A drone motor's rotor turns on this part, and the propeller is pushed onto it. Zero is the mounting face, up is toward the propeller.

Two ball bearings, bore 1.5 mm, sit at 1.0 to 3.0 and 5.7 to 7.7; the part must slide through them. The rotor's hub, bored 1.485 mm H6, is pressed on between 9.46 and 11.9. The propeller, a push fit made for 1.5 mm shafts, stands on the hub at 12.0 and needs 4 mm of grip. An E-clip, DIN 6799 size 1.2 and 0.3 mm thick, holds the rotor in; its underside lies at 0.45, and the rotor should have 0.04 mm of end play, 0.02 to 0.07 as built. Between the clip and the lower bearing's inner ring goes a washer, 0.25 mm thick as drawn, which comes in grades from 0.15 to 0.4 mm in steps of 0.05. Below zero the aircraft's arm has a 4 mm hole.

Torque peaks at 16 mN m, thrust is 2.5 N upward, and pulling off a propeller takes 20 N. It works outdoors. Our narrowest grooving blade is 0.4 mm. Quantity: 50,000 a year.

One diameter serves bearings, hub and propeller, so the shaft is plain and can be ground centreless after turning and hardening. Stainless 420 hardens and stands outdoor use. Ground to 1.495 mm, +0/-0.003, it slides through the bearings and is still 0.001 to 0.010 mm tight in the hub.

Peak torque gives 16 × 16/(π × 1.495³) = 24 MPa, which is low for hardened steel.

The clip's groove is 1.2 mm across the bottom and 0.4 mm wide, the blade's limit. Its lower face lies at 0.41 mm, which leaves 0.04 mm under the clip with the 0.25 mm washer. The groove alone cannot hold that: from motor to motor the gap left for the washer runs from 0.20 to 0.46 mm, so it is gauged on each, and the washer's grade sets the end play. A 20 N pull puts 18 MPa on the 1.2 mm core.

The lower end stands at -0.35 mm, in the arm's hole, so that 0.76 mm of steel is left below the groove to hold the clip. The tip is at 16.6 mm. Its 0.2 mm chamfer leads the propeller on and leaves 4.4 mm of full diameter.

The part in FreeCAD (millimetres):

```python
"""Shaft. A plain 1.5 mm shaft for push-on propellers."""

import FreeCAD as App
import Part
from FreeCAD import Vector

EDGE = 0.1  # broken edges and lead-ins
SHAFT_D = 1.5
JOURNAL_D = SHAFT_D - 0.005  # as ground: it slides through the bearings
LOWER_BEARING_Z = 1.0
SHAFT_TIP_Z = 16.6
SHAFT_END_Z = -0.35  # stands in the 4 mm relief of the aircraft's arm
SHAFT_CHAMFER = 0.2
WASHER_GRADES = (0.15, 0.2, 0.25, 0.3, 0.35, 0.4)
WASHER_T = WASHER_GRADES[2]
WASHER_Z = LOWER_BEARING_Z - WASHER_T
GROOVE_D = 1.2
CLIP_T = 0.3
CLIP_Z = WASHER_Z - CLIP_T
END_PLAY = 0.04  # set by the washer's grade
GROOVE_W = 0.4  # the narrowest blade; the standard has 0.34
GROOVE_Z = CLIP_Z - END_PLAY

shaft = Part.makeCylinder(JOURNAL_D / 2, SHAFT_TIP_Z - SHAFT_END_Z, Vector(0, 0, SHAFT_END_Z))
tip_edges = [e for e in shaft.Edges if abs(e.CenterOfMass.z - SHAFT_TIP_Z) < 1e-4]
shaft = shaft.makeChamfer(SHAFT_CHAMFER, tip_edges)
end_edges = [e for e in shaft.Edges if abs(e.CenterOfMass.z - SHAFT_END_Z) < 1e-4]
shaft = shaft.makeChamfer(EDGE, end_edges)

# Groove for the clip
groove = Part.makeCylinder(SHAFT_D, GROOVE_W, Vector(0, 0, GROOVE_Z))
groove = groove.cut(Part.makeCylinder(GROOVE_D / 2, GROOVE_W, Vector(0, 0, GROOVE_Z)))
shaft = shaft.cut(groove)

result = shaft
Part.show(result)
```
